An outdoor robot of about 92 kg has a welded frame. This part ties its two rails together over each axle and carries that axle. 200 a year.

Datum: middle of the top face, x lengthwise, y across.

- Rails: upright 5 mm plates of aluminium 5052, inner faces at y ±100, with level top edges from x -80 to +75.
- Front axle: a flat beam 60 mm wide lies on the face, held by M8 screws at (±18, ±34).
- Rear axle: two bearing blocks, with M8 screws at (±54, ±39).
- Rear springs, 36 mm across, stand at (0, ±60). Rubber buffers with M6 studs stand at (0, ±60) and (0, ±92).
- All M8 screws come from above and reach 10 mm below the face.
- Load: 3 kN upward at one wheel, 237 mm from the middle.
- Wet, salted roads.

Both axles can share one pattern, since their screw places do not collide. That leaves one part to cut, stock and weld.

I laser cut it from 12 mm aluminium 5052-H32, which welds to the rails. The thickness takes the full 10 mm of screw, so the M8 threads grip over 1.25 diameters. At 140 × 224 mm the plate lies across both rails and stands 7 mm past their outer faces, which leaves a ledge for the weld.

A slot of 100 × 36 mm and four 30 mm holes take out weight. The slot leaves only 40 mm of plate across the middle, so there the bolted beam or the bearing blocks must carry the kerb's bending; this is to be tested. The holes stay nearly 7 mm clear of the springs' feet, and the plate is whole under every screw.

Welding pulls the frame, so the threads are drilled and tapped in a jig afterwards. Powder coat follows, with the threads masked.

CAD program (FreeCAD, mm):

```python
"""Axle seat. The front beam is bolted flat on one; the other carries the rear beam's pillow blocks, springs and buffers."""

import FreeCAD as App
import Part
from FreeCAD import Vector

SEAT = (140, 224)
SEAT_T = 12
BEAM_W = 60
BEAM_BOLTS = [(x, y) for x in (-18, 18) for y in (-34, 34)]
SPRING_Y = 60
BUFFER_Y = 92
SPACER_LENGTH = 14
PILLOW_T = 20
PILLOW_BOLT_Y = 39
PILLOW_X = BEAM_W / 2 + SPACER_LENGTH
SIDES = (1, -1)


def drilled(d, depth, x, y):
    return Part.makeCylinder(d / 2, depth, Vector(x, y, -depth))


def slot(length, width, depth):
    r = width / 2
    x = length / 2 - r
    wire = Part.Wire([
        Part.LineSegment(Vector(-x, -r, -depth), Vector(x, -r, -depth)).toShape(),
        Part.Arc(Vector(x, -r, -depth), Vector(x + r, 0, -depth), Vector(x, r, -depth)).toShape(),
        Part.LineSegment(Vector(x, r, -depth), Vector(-x, r, -depth)).toShape(),
        Part.Arc(Vector(-x, r, -depth), Vector(-x - r, 0, -depth), Vector(-x, -r, -depth)).toShape(),
    ])
    return Part.Face(wire).extrude(Vector(0, 0, depth))


SEAT_TAPS = {8: BEAM_BOLTS + [(x * (PILLOW_X + PILLOW_T / 2), y * PILLOW_BOLT_Y) for x in SIDES for y in SIDES],
             6: [(0, hand * y) for hand in SIDES for y in (SPRING_Y, BUFFER_Y)]}

seat = Part.makeBox(*SEAT, SEAT_T, Vector(-SEAT[0] / 2, -SEAT[1] / 2, -SEAT_T))
seat = seat.makeFillet(8, [e for e in seat.Edges if abs(e.Length - SEAT_T) < 1e-6])

cuts = [slot(100, 36, SEAT_T)]
cuts += [drilled(30, SEAT_T, x * 38, y * 72) for x in SIDES for y in SIDES]
for d, spots in SEAT_TAPS.items():
    for x, y in spots:
        cuts.append(drilled(d, SEAT_T, x, y))

result = seat.cut(cuts).removeSplitter()
Part.show(result)
```
